A teaching robot rolls on four wheels that pupils push on by hand and pull off for repairs. This part carries the tyre. z = 0 is the tyre's inboard side, and z points outward.

What it must do:
- Fit a TT-pattern shaft: 5.4 mm round, with two flats from z = -2, where it is 3.7 mm over them, to its end at z = 6.3. From z = -2 on, round and flats taper by 0.6° a side, to 5.23 and 3.53 mm at the end. The flats start in a 0.5 mm radius.
- Turn with the shaft at up to 0.078 N·m, and stay on without tools or screws.
- Carry 25 N from the floor at z = 13.
- Hold a stretchy rubber tyre, 26 mm wide overall. Its free bore is 48.4 mm across and 23 mm wide, and its side lips start at a radius of 26.2 mm.
- Clear the gearbox, which reaches z = -2.6 round the shaft, and its bolt heads, which reach z = -0.8 about 22 mm from the axis.

Indoor use. The yearly need is 12,000.

The wheel must grip by its own spring, so it is moulded in ABS. At its mouth the hub's socket is 3.64 mm over the flats, 0.06 tight, and 5.46 mm on the round, 0.06 loose. It tapers as the shaft does, so the fit is the same all along. The hub can therefore spring slightly oval as it goes on. A 0.5 mm chamfer starts it on the shaft and clears the radius at the foot of the flats. At stall the flats carry about 78 / 2.6 = 30 N.

The tyre's seat is 49.4 mm across, so the tyre stretches by 2%. Flanges 1.5 mm wide and 52.4 mm across keep it from walking off. The well between them needs two slides in the mould.

Five spokes join the barrel to the hub near the outer face and are cored from behind to thin them. The hub reaches back to z = -2 and stops 0.6 mm short of the gearbox. Past the shaft's end it bends under 25 × 6.7 = 168 N·mm, about 3 MPa. Each spoke has a small dimple.

The model, in CadQuery:

```python
"""Rim."""

import math
import cadquery as cq

TYRE_W = 26
TRACK = 126
DRAFT, PIN_DRAFT = 1, 0.6
BOX_X = 28  # the gearbox's inboard face, from the car's centre line
BOX_T = 18.8
SHAFT_D = 5.4
SHAFT_FLATS = 3.7
SHAFT_OUT = 9.5
SEAT_R, FLANGE_R, FLANGE_T, BARREL_R, LEDGE_R = 24.7, 26.2, 1.5, 23.2, 21.2
SPOKES, SPOKE_TIP_W, VALLEY_R, VALLEY_FILLET = 5, 4.2, 10, 3.6
STAR_BACK, STAR_CROWN, STAR_EDGE = 19, 24.3, 22.2
DISH_R, DISH_FLOOR, CAP_R, CAP_TOP, CAP_HOLE = 9.3, 20.8, 4.9, 22, 1.9
DIMPLE_AT, DIMPLE_D, DIMPLE_DEPTH = 13.5, 1, 0.25  # one on each spoke
HUB_D, HUB_OUT, HUB_LEAD_IN = 8.2, 2, 0.5
HUB_PRESS, HUB_ROUND_PLAY = 0.06, 0.06  # the hub grips the shaft's flats and springs oval into the play; it goes on and off with about 45 N
WHEEL_Z = (TRACK - TYRE_W) / 2 - BOX_X  # the wheel's inboard face, from the gearbox's inboard face


def polar(radius, angle):
    return radius * math.cos(angle), radius * math.sin(angle)


def flatted(diameter, flats, z):
    """A circle with two flats across its y."""
    r, y = diameter / 2, flats / 2
    x = math.sqrt(r**2 - y**2)
    return (
        cq.Workplane("XY", origin=(0, 0, z))
        .moveTo(-x, -y)
        .lineTo(x, -y)
        .threePointArc((r, 0), (x, y))
        .lineTo(-x, y)
        .threePointArc((-r, 0), (-x, -y))
        .close()
    )


def on_crown_outline(edge):
    """The outer edges of the star's front face."""
    ends = edge.startPoint(), edge.endPoint()
    return all(math.hypot(p.x, p.y) > VALLEY_R and p.z > STAR_EDGE - 0.2 for p in ends)


tip_angle = SPOKE_TIP_W / 2 / BARREL_R
step = 2 * math.pi / SPOKES
face_z = STAR_CROWN - (STAR_CROWN - STAR_EDGE + 0.2) * (DIMPLE_AT - DISH_R) / (SEAT_R - DISH_R)

points = [
    p
    for k in range(SPOKES)
    for p in (
        polar(BARREL_R + 0.6, k * step - tip_angle),
        polar(BARREL_R + 0.6, k * step + tip_angle),
        polar(VALLEY_R, (k + 0.5) * step),
    )
]
outline = (
    cq.Sketch()
    .polygon(points + points[:1])
    .vertices(cq.selectors.BoxSelector((-12, -12, -1), (12, 12, 1)))
    .fillet(VALLEY_FILLET)
    .reset()
)
crown = (
    cq.Sketch()
    .polygon([
        (0, STAR_BACK), (SEAT_R, STAR_BACK), (SEAT_R, STAR_EDGE - 0.2), (DISH_R, STAR_CROWN), (DISH_R - 1.2, DISH_FLOOR),
        (CAP_R + 0.2, DISH_FLOOR), (CAP_R, CAP_TOP), (0, CAP_TOP), (0, STAR_BACK),
    ])
    .vertices(cq.selectors.NearestToPointSelector((DISH_R, STAR_CROWN, 0)))
    .fillet(0.8)
    .reset()
)
star = (
    cq.Workplane("XY", origin=(0, 0, STAR_BACK))
    .placeSketch(outline)
    .extrude(TYRE_W - STAR_BACK, taper=DRAFT)
    .intersect(cq.Workplane("XZ").placeSketch(crown).revolve(360, (0, 0, 0), (0, 1, 0)))
)
star = star.edges().filter(on_crown_outline).fillet(0.7)

core = (
    cq.Workplane("XY", origin=(0, 0, STAR_BACK))
    .polyline([(10.6, -3.9), (19.7, -1.7), (19.7, 1.7), (10.6, 3.9)])  # the spokes are cored from behind
    .close()
    .extrude(2.1)
)
dimple = cq.Workplane(
    obj=cq.Solid.makeCone(
        DIMPLE_D / 2 - 0.1, DIMPLE_D / 2 + 0.1, 2 * DIMPLE_DEPTH, cq.Vector(DIMPLE_AT, 0, face_z - DIMPLE_DEPTH)
    )
)
for k in range(SPOKES):
    angle = k * 360 / SPOKES
    star = star.cut(core.rotate((0, 0, 0), (0, 0, 1), angle))
    star = star.cut(dimple.rotate((0, 0, 0), (0, 0, 1), angle))

barrel = (
    cq.Sketch()
    .polygon([
        (BARREL_R, 0), (FLANGE_R, 0), (FLANGE_R, FLANGE_T - 0.2), (SEAT_R, FLANGE_T), (SEAT_R, TYRE_W - FLANGE_T), (FLANGE_R, TYRE_W - FLANGE_T + 0.2),
        (FLANGE_R, TYRE_W), (BARREL_R + 0.3, TYRE_W), (BARREL_R - 0.2, STAR_EDGE - 0.8), (LEDGE_R + 0.1, STAR_EDGE - 1), (LEDGE_R, STAR_BACK), (BARREL_R - 0.4, STAR_BACK),
        (BARREL_R, 0),
    ])
    .vertices(">Y")
    .fillet(0.9)
    .reset()
)
hub_base = cq.Vector(0, 0, -HUB_OUT)
hub = cq.Workplane(obj=cq.Solid.makeCone(HUB_D / 2, HUB_D / 2 + 0.3, STAR_BACK + HUB_OUT, hub_base))
bore = cq.Workplane(
    obj=cq.Solid.makeCone(SHAFT_FLATS / 2 - 0.1, SHAFT_FLATS / 2 - 0.4, DISH_FLOOR + HUB_OUT - 0.5, hub_base)
)
socket = flatted(SHAFT_D + HUB_ROUND_PLAY, SHAFT_FLATS - HUB_PRESS, -HUB_OUT).extrude(
    BOX_T + SHAFT_OUT - WHEEL_Z + HUB_OUT + 0.4, taper=PIN_DRAFT
)  # grips the TT motor's shaft

rim = (
    cq.Workplane("XZ")
    .placeSketch(barrel)
    .revolve(360, (0, 0, 0), (0, 1, 0))
    .union(star)
    .union(hub)
    .cut(bore)
    .cut(socket)
)
rim = (
    rim.faces("<Z")
    .edges()
    .filter(lambda e: math.hypot(e.startPoint().x, e.startPoint().y) < HUB_D / 2 - 0.5)
    .chamfer(HUB_LEAD_IN)
)
rim = rim.cut(cq.Workplane("XY").circle(CAP_HOLE / 2).extrude(TYRE_W))

result = rim
```
